Two of these let the head of a hand press swing on its hinge rod, 3,000 a year. The rod is 10 mm stainless bar, fixed between two side frames.

On each side the head has an ear of 2 mm stainless sheet with a 13.0 mm hole. The ear's outer face is 7.5 mm from the frame's inner face. The part must stay in the ear, run on the rod, and keep the head centred within 0.4 mm each way, because a knife on the head has to find its groove. The head swings 28.5° and back for every tray, 300,000 times, with up to 300 N on one side. Nobody will oil it, and the kitchen is damp.

The ear is only 2 mm thick and would wear the rod like a blade, so the bush has to bring its own length. I make it of free-cutting brass, C360, which runs on stainless without oil at light load and does not rust. It is turned from bar, and the bore is reamed.

A spigot of 13.06 mm presses into the 13.0 mm hole. It is 7 mm long, so it goes through the ear and 5 mm beyond. A collar of 16 mm diameter rests on the ear's outer face. It is 7.1 mm long in the 7.5 mm gap, which leaves the 0.4 mm of float allowed.

Together they give 14.1 mm of bearing: 300 N / (10 x 14.1 mm) = 2.1 MPa. The bore is 10.1 mm, free enough for two bushes that are not quite in line. Wear over 300,000 swings is still to be tested.

The part in CadQuery (millimetres):

```python
"""Hinge bush."""

import cadquery as cq

T, COVER_T = 2, 1.5  # sheet: frame and ear, and the head's cover outside the ear's wall
FRAME_Y = 135
HEAD_Y = 127
INSIDE_Y = HEAD_Y - COVER_T
HINGE_BORE, HINGE_SEAT, END_PLAY = 10.1, 13, 0.4


def turned(*profile):
    """A round piece from its half section, (radius, z)."""
    return cq.Workplane("XZ").polyline(profile).close().revolve(360, (0, 0), (0, 1))


def bush_profile(bore, collar, collar_l, spigot, spigot_l):
    """Half section of a collared bush: the collar stands on z = 0."""
    r, top = bore / 2, collar_l + spigot_l
    return [(r, 0), (collar / 2, 0), (collar / 2, collar_l), (spigot / 2, collar_l), (spigot / 2, top - 0.3), (spigot / 2 - 0.3, top), (r, top)]


HINGE_BUSH = (HINGE_BORE, 16, FRAME_Y - T - INSIDE_Y - END_PLAY, HINGE_SEAT + 0.06, 7)  # its collar is caught between ear and frame

result = turned(*bush_profile(*HINGE_BUSH))
```
